- Joins a fire nozzle to its outlet. It alone turns, so the nozzle stays upright while it is fitted or taken off.
- Distances run along the jet from the outlet's end face.
- Outlet: 2.5 inch NH male thread (77.9 mm, pitch 3.387 mm) from -19 to 0. Behind it is a neck of 72.5 mm, and a pipe shoulder of 88.9 mm at -26.
- A rubber washer, 84 mm across, is squeezed to 2.5 mm on the end face.
- Nozzle: a tail of 84.85 mm from 2.5 on, with a groove from 9 to 11.15 for a 2 mm snap ring, 88 mm across when free. A 96 mm collar starts at 18.5.
- Water at 10 bar parts the joint with up to 5.5 kN.
- Tightened with a hook spanner, in wet gloves. 60 a year.

The nozzle must not turn with the thread, so a snap ring links nut and tail. The nut's mouth is a cone from 89 to 85 mm. Pushed over the 88 mm ring, it closes the ring until that springs into an 88 mm groove inside.

Under pressure the ring bears on a step 1.5 mm deep: 5,500 N on 407 mm² is 13.5 MPa. The NH thread engages over 13.5 mm, four turns, at about 3.3 MPa of shear. Both are low for 6061-T6, so the nut can be light. It is turned from hollow bar and black anodised.

The bore leaves 0.15 mm on diameter round the tail, which guides the nut while it turns. At 43 mm long it ends 0.5 mm short of the nozzle's collar.

At the rear the nut starts at -25, 1 mm clear of the pipe shoulder. A nut that started at -26 would meet the shoulder just as the washer reaches 2.5 mm, so a thin or worn washer couldn't be drawn tighter and might leak. The gap lets the nut follow such a washer down to 1.5 mm. It costs no grip, since only the neck lies there.

The outside is 100 mm, with chamfered rims. Four blind holes, 6 mm wide and deep, give the hook spanner a hold every quarter turn.

The model, in FreeCAD:

```python
"""Swivel nut. z runs along the jet, and the outlet's end face lies at z = 134 (NIPPLE_END)."""

import math
import FreeCAD as App
import Part
from FreeCAD import Vector

NH = (77.9, 3.387)
BODY_FROM = 108
NIPPLE_END = 134
WASHER_SET = 2.5
VANES_FROM = NIPPLE_END + WASHER_SET
SWIVEL_NUT_D, SWIVEL_NUT_BORE, SWIVEL_NUT_END, SWIVEL_CLIP_AT = 100, 85, 152, 143
SWIVEL_NUT_FROM = BODY_FROM + 1  # clear of the pipe shoulder, so a thin or worn washer can still be drawn tight


def half_section(*corners):
    """Half of a turned piece, from corners (diameter, z) or (diameter, z, chamfer)."""
    ends = [Vector(d / 2, 0, z) for d, z, *_ in corners]
    points = []
    for i, (d, z, *size) in enumerate(corners):
        p = ends[i]
        if size:
            for q in (ends[i - 1], ends[(i + 1) % len(ends)]):
                points.append(p + (q - p).normalize() * size[0])
        else:
            points.append(p)
    return Part.Face(Part.makePolygon(points + points[:1]))


def polar(radius, angle):
    return radius * math.cos(math.radians(angle)), radius * math.sin(math.radians(angle))


bore, clip = SWIVEL_NUT_BORE, SWIVEL_CLIP_AT + 2
nut = half_section((NH[0], SWIVEL_NUT_FROM), (SWIVEL_NUT_D, SWIVEL_NUT_FROM, 2), (SWIVEL_NUT_D, SWIVEL_NUT_END, 1), (bore + 4, SWIVEL_NUT_END), (bore, clip + 2),
                   (bore, clip), (bore + 3, clip), (bore + 3, clip - 2.15), (bore, clip - 2.15), (bore, VANES_FROM - 8), (NH[0], VANES_FROM - 8))
nut = nut.revolve(Vector(0, 0, 0), Vector(0, 0, 1), 360)

holes = []  # for the hook spanner
for k in range(4):
    angle = 45 + 90 * k
    bottom = Vector(*polar(SWIVEL_NUT_D / 2 - 6, angle), BODY_FROM + 10)
    holes.append(Part.makeCylinder(6 / 2, 6 + 1, bottom, Vector(*polar(1, angle), 0)))

result = nut.cut(holes)
Part.show(result)
```
